The head of a small wind turbine turns on top of a steel mast. This part stays with the mast and carries the head's bearing. Heights are from the rotor's axis.

- Mast: 48.3 mm tube in a rubber sleeve from -174 to -109. The sleeve is 2.25 mm thick and must be squeezed to 2.
- A separate cap closes one half of the grip below -109, with a 1 mm gap. Its M5 threads lie 30.5 mm to each side of the axis, at -123 and -153.
- Bearing 6007 (35 × 62 × 14) from -89 to -75, inner ring 43.6 across. It must come off unharmed. The head's housing ends at -95.5.
- A slip-ring spigot, 25.8 × 12, enters from the top at -69.5. Below it a 25.8 mm grommet, 23.3 below -104, holds three leads.
- Storm thrust: 230 N at +6.6.
- Rain and sun; 3,000 a year.

This part has to grip a tube, carry a bearing and let three leads through. It is gravity die cast in A356, heat treated outside, then turned, drilled and painted.

The 35 mm journal has a light fit, so the bearing can be pushed home and levered out unharmed. The 42 mm shoulder carries the head's weight on the inner ring alone, and a circlip above stops lifting. The 26 mm bore leaves a 4.5 mm wall. At the shoulder the storm gives 230 × 0.0956 = 22 N m, and over 2.93 cm³ that is 7.5 MPa. At -104 the bore narrows to 23.5 mm, a ledge that holds up the grommet.

The 52.3 mm socket squeezes the sleeve to 2 mm. Where its half shell meets the full collar, a 9.5 mm radius avoids a notch. At the screw heads the 72 mm collar would leave 0.3 mm outside the holes; ridges make it about 2 mm.

The part in build123d (millimetres):

```python
"""Yaw shaft."""

import math
from build123d import *

DRAFT = 1.5
EDGE = 0.5  # broken edges of turned pieces
NOSE_R = 0.4  # turned inside corners
COLLAR_D = 72
COLLAR_TOP = -97
COLLAR_BOTTOM = -174
SOCKET_TOP = -109
SOCKET_D = 52.3  # 48.3 pipe in its rubber pad
CAP_GAP = 1
CAP_CORNER = 9
CLAMP_SCREW_Y = 30.5
CLAMP_SCREW_Z = (-123, -153)
CLAMP_SEAT = 13  # under the screw heads, from the split
CLAMP_RIDGE_R = 4.5
CLAMP_RIDGE_PROUD = 1.7
CLAMP_POCKET_D = 10
CLAMP_HOLE = 5.5
SOCKET_LEAD = (1, 2)  # wide, long
COLLAR_EDGE = 1.5
LEAD_BORE = 26  # takes the ring carrier
YAW_BEARING = (35, 43.6, 62, 14)  # 6007: bore, inner ring, outside, width
YAW_BEARING_Z = -89
YAW_BEARING_TOP = YAW_BEARING_Z + YAW_BEARING[3]
YAW_SHOULDER_D = 42
SHOULDER_FILLET = 2
JOURNAL_TOP = -69.5
JOURNAL_LEAD = (0.5, 1)  # wide, long
LEAD_WAY = 23.5  # under the grommet
LEAD_FUNNEL = (30, 3)  # wide, deep
GROMMET_SEAT = -104
YAW_SHAFT_CLIP = (33, 1.6, 1.5, 5.6, 3.9, 5)
BASE = (Align.CENTER, Align.CENTER, Align.MIN)


def fore(x, y=0, z=0):
    """A plane across the x axis that faces -x, away from the cap; its own x and y are -y and z."""
    return Plane((x, y, z), x_dir=(0, -1, 0), z_dir=(-1, 0, 0))


def outline(points, plane=Plane.XY):
    """A closed sketch through (u, v) or (u, v, corner radius)."""
    if sum(a[0] * b[1] - a[1] * b[0] for a, b in zip(points, points[1:] + points[:1])) < 0:
        points = points[::-1]
    with BuildSketch(plane, mode=Mode.PRIVATE) as sketch:
        Polygon(*[p[:2] for p in points], align=None)
        for p in points:
            if len(p) > 2 and p[2]:
                fillet(sketch.vertices().sort_by_distance((*p[:2], 0))[0], p[2])
    return sketch.sketch


def cap_side(gap):
    """What the cap takes of the collar, seen along the split; gap moves the line into the cap."""
    top = SOCKET_TOP - gap
    return outline([(gap, COLLAR_BOTTOM - CAP_CORNER), (COLLAR_D, COLLAR_BOTTOM - CAP_CORNER), (COLLAR_D, top + COLLAR_D * math.tan(math.radians(DRAFT))),
                    (gap, top, CAP_CORNER - gap)], Plane.XZ)


CLAMP_SCREWS = [(side * CLAMP_SCREW_Y, z) for side in (1, -1) for z in CLAMP_SCREW_Z]


def clamp_circles(plane, diameter):
    with BuildSketch(plane, mode=Mode.PRIVATE) as sketch:
        with Locations(*CLAMP_SCREWS):
            Circle(diameter / 2)
    return sketch.sketch


def clamp_ridges(end):
    """Ridges over the screws, from the split to x = end."""
    with BuildPart(mode=Mode.PRIVATE) as ridges:
        with Locations(*[(0, 0, z) for z in CLAMP_SCREW_Z]):
            Torus(COLLAR_D / 2 + CLAMP_RIDGE_PROUD - CLAMP_RIDGE_R, CLAMP_RIDGE_R)
        with Locations((end / 2, 0, COLLAR_BOTTOM)):
            Box(abs(end), 2 * COLLAR_D, COLLAR_TOP - COLLAR_BOTTOM, align=BASE, mode=Mode.INTERSECT)
    return ridges.part


def clamp_pockets():
    with BuildPart(mode=Mode.PRIVATE) as pockets:
        for place in CLAMP_SCREWS:
            with Locations(fore(-CLAMP_SEAT, *place)):
                Cone(CLAMP_POCKET_D / 2, CLAMP_POCKET_D / 2 + COLLAR_D / 2 * math.tan(math.radians(DRAFT)), COLLAR_D / 2, align=BASE)
    return pockets.part


journal, groove, socket = YAW_BEARING[0] / 2, YAW_SHAFT_CLIP[0] / 2, SOCKET_D / 2
groove_top, bore = YAW_BEARING_TOP + YAW_SHAFT_CLIP[1], LEAD_BORE / 2
with BuildPart() as shaft:
    # Journal 35 j5 for a 6007 bearing: a light fit, which is pushed home and levered out again without harm to the balls. Groove to DIN 471
    revolve(outline([(0, COLLAR_BOTTOM), (COLLAR_D / 2, COLLAR_BOTTOM, COLLAR_EDGE), (COLLAR_D / 2, COLLAR_TOP, EDGE),
                     (YAW_SHOULDER_D / 2, COLLAR_TOP, SHOULDER_FILLET), (YAW_SHOULDER_D / 2, YAW_BEARING_Z), (journal, YAW_BEARING_Z),
                     (journal, YAW_BEARING_TOP), (groove, YAW_BEARING_TOP), (groove, groove_top), (journal, groove_top),
                     (journal, JOURNAL_TOP - JOURNAL_LEAD[1]), (journal - JOURNAL_LEAD[0], JOURNAL_TOP), (0, JOURNAL_TOP)], Plane.XZ), Axis.Z)
    add(clamp_ridges(-CLAMP_SEAT))
    # Socket for a 1-1/2 in pipe in its pad, way for the leads, seat for the grommet and the ring carrier
    revolve(outline([(0, COLLAR_BOTTOM), (socket + SOCKET_LEAD[0], COLLAR_BOTTOM), (socket, COLLAR_BOTTOM + SOCKET_LEAD[1]), (socket, SOCKET_TOP, NOSE_R),
                     (LEAD_FUNNEL[0] / 2, SOCKET_TOP), (LEAD_WAY / 2, SOCKET_TOP + LEAD_FUNNEL[1]), (LEAD_WAY / 2, GROMMET_SEAT), (bore, GROMMET_SEAT, NOSE_R),
                     (bore, JOURNAL_TOP - EDGE / 2), (bore + EDGE / 2, JOURNAL_TOP), (0, JOURNAL_TOP)], Plane.XZ), Axis.Z, mode=Mode.SUBTRACT)
    extrude(cap_side(-CAP_GAP / 2), amount=COLLAR_D, both=True, mode=Mode.SUBTRACT)
    add(clamp_pockets(), mode=Mode.SUBTRACT)
    extrude(clamp_circles(fore(0), CLAMP_HOLE), amount=CLAMP_SEAT, mode=Mode.SUBTRACT)

result = shaft.part
```
